- Upper half of the round white head on a disinfection robot. Peroxide mist leaves through it, and liquid is poured in through its middle.
- Datum: the joint plane with the lower half, on the head's axis.
- Lower half: its edge is 3 mm thick, 185 mm in outside radius, and bonded to this part.
- Filler cap: 130 mm across, needs a flat seat. Its round spigot is 111.8 mm across, with barbs that catch 3 mm under that seat.
- Eight mist outlets, evenly spaced on a radius of 136 mm: spigot 19.9 mm, flange 56 mm and flat underneath, bonded on, tilted outward by 20 to 35 degrees.
- Room: 80 mm above the joint.
- Wet inside, wiped outside, knocked now and then.
- 200 a year.

At 200 a year a shallow round cover calls for vacuum forming: one cheap tool, and at 60 mm high for 370 mm across the sheet stretches little. ABS takes paint and bonds well to the lower half.

Three zones make the shape. The middle is flat out to about 73 mm radius, so the 65 mm radius of the filler cap sits fully on it. From there a straight cone falls at 27 degrees. Its slope runs from about 101 to 178 mm radius, so no part of the 56 mm outlet flange at 136 mm hangs over a bend. But the flange is flat and the cone is round: it touches along the slope and stands 1.3 mm off at its two sides. Bed it in a gap-filling adhesive for ABS, and wipe the bead flush. A 12 mm rounded edge then leads into a short rim, drafted 1.5 degrees so that it leaves the tool.

The wall is 3 mm, to match the lower edge and the cap's barbs. After forming, a router cuts the rim and the 112 mm filler hole. The eight 20 mm seats are drilled in a jig, square to the cone, so each outlet points outward without a wedge.

CAD program (build123d, mm):

```python
"""Head dome. z = 0 is the floor under the robot; the joint plane with the lower half is at HEAD_SEAM_Z."""

import math
from build123d import *

WALL = 3  # the formed sheet
HEAD_R = 185
HEAD_SEAM_Z = 1596
HEAD_Z1 = 1656
FILLER_D = 112
OUTLETS = 8
OUTLET_R = 136
OUTLET_SEAT = 20
DOME_LINE = [(HEAD_R, HEAD_SEAM_Z - 8), (HEAD_R - 0.5, 1607, 12), (88, HEAD_Z1, 60), (0, HEAD_Z1)]
LOW = (Align.CENTER, Align.CENTER, Align.MIN)
HIGH = (Align.CENTER, Align.CENTER, Align.MAX)


def sin(a):
    return math.sin(math.radians(a))


def cos(a):
    return math.cos(math.radians(a))


def shifted(line, by):
    """The line of (x, y, corner radius) points, moved to its left."""
    p = [Vector(q[0], q[1]) for q in line]
    ways = [(b - a).normalized() for a, b in zip(p, p[1:])]
    out = []
    for q, at, u, v in zip(line, p, ways[:1] + ways, ways + ways[-1:]):
        at += Vector(-u.Y - v.Y, u.X + v.X) * (by / (1 + u.dot(v)))
        out.append((at.X, at.Y, q[2] - math.copysign(1, u.cross(v).Z) * by) if len(q) > 2 else (at.X, at.Y))
    return out


def outline(line):
    """The face inside a closed line of (x, y) or (x, y, corner radius) points."""
    p = [Vector(q[0], q[1]) for q in line]
    corners = []
    for q, before, at, after in zip(line, p[-1:] + p, p, p[1:] + p[:1]):
        u, v, r = (before - at).normalized(), (after - at).normalized(), q[2] if len(q) > 2 else 0
        half = math.acos(max(-1, min(1, u.dot(v)))) / 2
        corners.append((at + u * (r / math.tan(half)), at + (u + v).normalized() * (r / math.sin(half) - r), at + v * (r / math.tan(half))) if r else (at,))
    with BuildSketch() as sketch:
        with BuildLine():
            for this, following in zip(corners, corners[1:] + corners[:1]):
                if len(this) == 3:
                    ThreePointArc(*this)
                if (following[0] - this[-1]).length > 1e-6:
                    Line(this[-1], following[0])
        make_face()
    return sketch.face()


def strip(line, thickness):
    """The section of a sheet that lies to the left of the line."""
    return outline(line + shifted(line, thickness)[::-1])


def spun(section):
    """A section of (radius, height), revolved about z."""
    with BuildPart() as ring:
        revolve(Plane.XZ * section, Axis.Z)
    return ring.part


def drill(places, d, depth, start=0):
    """Holes down the -z of each place, from start above it."""
    with Locations(*[at * Pos(0, 0, start) for at in places]):
        Cylinder(d / 2, depth + start, align=HIGH, mode=Mode.SUBTRACT)


def rod(d, z0, z1, at=(0, 0), mode=Mode.ADD):
    with Locations((*at, z0)):
        Cylinder(d / 2, z1 - z0, align=LOW, mode=mode)


DOME_PITCH = math.degrees(math.atan2(DOME_LINE[2][1] - DOME_LINE[1][1], DOME_LINE[1][0] - DOME_LINE[2][0]))
OUTLET_Z = HEAD_Z1 - (OUTLET_R - DOME_LINE[2][0]) * sin(DOME_PITCH) / cos(DOME_PITCH)
OUTLET_FACES = [Rot(0, 0, (k + 0.5) * 360 / OUTLETS) * Pos(0, -OUTLET_R, OUTLET_Z) * Rot(DOME_PITCH, 0, 0) for k in range(OUTLETS)]

with BuildPart() as dome:
    add(spun(strip(DOME_LINE, WALL)))
    split(bisect_by=Plane.XY.offset(HEAD_SEAM_Z))
    rod(FILLER_D, HEAD_Z1 - 10, HEAD_Z1, mode=Mode.SUBTRACT)
    drill(OUTLET_FACES, OUTLET_SEAT, 8, 1)

result = dome.part
```
